Seals the cover over a robot's shoulder motor against dust and coolant splash (IP54).

- Cover: flat machined rim, 175 mm inside and 213 mm outside.
- Column: flat machined land, about 172 to 213 mm in diameter.
- Six M5 screws on a 192 mm circle, evenly spaced, pull the two together.
- Both faces are concentric and dry when fitted; oil and coolant may reach the outer edge.
- The cover comes off for service, and the gasket should come away whole.
- 5 to 45 °C; 600 a year.

Both faces are machined flat, so a thin sheet is enough: 0.5 mm of nitrile rubber, which stands oil and coolant. The screws press it tight but hardly thin it: solid rubber keeps its volume, and a band 37 times as wide as it is thick can barely spread. The cover sits firmly, close to 0.5 mm off the column, instead of floating on a thick pad.

The ring is 175 mm inside, level with the cover's rim, and 212 mm outside. That is half a millimetre back from the edge all round, so it does not show or get picked at. It leaves an 18.5 mm wide band.

The six holes are 5.5 mm, the same as the screws' clearance holes, and they hold the gasket in place while the cover goes on. A flat outline like this is cut in one stroke on a steel-rule die, holes included.

The part in build123d (millimetres):

```python
"""Dome gasket."""

import math
from build123d import *

GASKET_SHEET = 0.5
CLEAR = {3: 3.4, 4: 4.5, 5: 5.5, 6: 6.6, 8: 9, 10: 11, 12: 13.5, 16: 17.5}
DOME_D = 213


def polar(r, angle):
    return r * math.cos(math.radians(angle)), r * math.sin(math.radians(angle))


def ring(pcd, count, start=0):
    return [polar(pcd / 2, start + 360 * k / count) for k in range(count)]


DOME_SCREWS = ring(192, 6)
bore = 175
d = DOME_D - 1
thickness = GASKET_SHEET
holes = DOME_SCREWS
screw = 5

with BuildPart() as flat:
    with BuildSketch():
        Circle(d / 2)
        Circle(bore / 2, mode=Mode.SUBTRACT)
        if holes:
            with Locations(*holes):
                Circle(CLEAR[screw] / 2, mode=Mode.SUBTRACT)
    extrude(amount=thickness)

result = flat.part
```
